Two 8 mm cables cross the front of a moving carrier, and a crank plate swings right in front of them. I need a part that keeps the cables from bulging into the crank.

The carrier has two bosses with M4 threads, 20 mm apart on a level line. Take their midpoint and front faces as zero. The cables run level at 42.5 and 55.5 mm above, and their fronts lie 0.75 mm behind the boss faces. The crank's back sweeps a plane 4 mm in front of the boss faces, anywhere higher than 38 mm.

The cables push forward with about 10 N together. Nothing may chafe them. M4 button heads are 2.2 mm high. One per carrier, 4,000 a year.

There are only 4 mm between bosses and crank, so a flat plate is the simplest answer. It is laser-cut from 2 mm aluminium sheet and deburred for the cables' sake, and it leaves 2 mm to the crank.

Its two 4.5 mm screw holes lie at the bosses. A screw head on the plate reaches 4.2 mm, which would touch the crank, but at zero height it is well below the swept zone.

The plate is 40 mm wide at the foot, narrows to 22 mm and widens to 28 mm at its top, 59 mm above the screws, in front of both cables. It also has an 18 × 6 mm slot. At the slot and at the waist 22 mm of width remain. With 10 N at 49 mm the plate bends by less than 0.4 mm, so it still clears the crank.

The model, in build123d:

```python
"""Cable clip. Keeps the two cables behind the crank. The midpoint of the bosses lies at (-38, 82), their front faces at z = 0; Y points up, Z toward the crank."""

import math
from build123d import *

CLIP_SCREWS, CLIP_T = [(-48, 82), (-28, 82)], 2
CLEARANCE = {3: 3.4, 4: 4.5, 5: 5.5, 6: 6.6, 8: 9, 16: 17}
Z = Vector(0, 0, 1)
ON_BASE = (Align.CENTER, Align.CENTER, Align.MIN)


def rounded_corner(before, at, after, radius=0):
    """Start, middle and end of the arc that rounds a corner."""
    back, ahead = (before - at).normalized(), (after - at).normalized()
    half = math.acos(max(-1, min(1, back.dot(ahead)))) / 2
    reach = radius / math.tan(half)
    middle = at + (back + ahead).normalized() * (radius / math.sin(half) - radius) if radius else None
    return at + back * reach, middle, at + ahead * reach


def outline(corners):
    """A face through corners (x, y) or (x, y, radius)."""
    points = [Vector(c[0], c[1]) for c in corners]
    if sum(a.cross(b).Z for a, b in zip(points, points[1:] + points[:1])) < 0:
        return outline(corners[::-1])
    ends = [rounded_corner(points[k - 1], points[k], points[(k + 1) % len(points)], *corner[2:]) for k, corner in enumerate(corners)]
    edges = []
    for (first, middle, last), following in zip(ends, ends[1:] + ends[:1]):
        if middle is not None:
            edges.append(Edge.make_three_point_arc(first, middle, last))
        if (following[0] - last).length > 1e-5:
            edges.append(Edge.make_line(last, following[0]))
    return Face(Wire(edges))


def panel(x0, y0, x1, y1, radius=0):
    return outline([(x0, y0, radius), (x1, y0, radius), (x1, y1, radius), (x0, y1, radius)])


def mirrored(corners):
    """The right half of an outline, followed by its left half."""
    return corners + [(-c[0], *c[1:]) for c in reversed(corners)]


def level(z):
    return Plane.XY.offset(z)


def pull(face, z0, z1, draft=0, mode=Mode.ADD):
    """Extrudes a face from z0 up to z1."""
    extrude(level(z0) * face, z1 - z0, dir=Z, taper=draft, mode=mode)


def rounds(points, d, z0, z1, draft=0, mode=Mode.ADD):
    """Cylinders, or drafted bosses, from z0 to z1."""
    top = d / 2 - abs(z1 - z0) * math.tan(math.radians(draft))
    with Locations([(x, y, min(z0, z1)) for x, y in points]):
        if draft:
            Cone(*((d / 2, top) if z1 > z0 else (top, d / 2)), abs(z1 - z0), align=ON_BASE, mode=mode)
        else:
            Cylinder(d / 2, abs(z1 - z0), align=ON_BASE, mode=mode)


def bore(points, d, z0, z1, draft=0):
    rounds(points, d, z0, z1, draft, Mode.SUBTRACT)


u = (CLIP_SCREWS[0][0] + CLIP_SCREWS[1][0]) / 2
with BuildPart() as part:
    pull(outline([(u + x, *rest) for x, *rest in mirrored([(20, 72, 3), (20, 112, 4), (11, 124, 4), (14, 141, 3)])]), 0, CLIP_T)
    pull(panel(u - 9, 98, u + 9, 104, 3), 0, CLIP_T, mode=Mode.SUBTRACT)
    bore(CLIP_SCREWS, CLEARANCE[4], 0, CLIP_T)

result = part.part
```
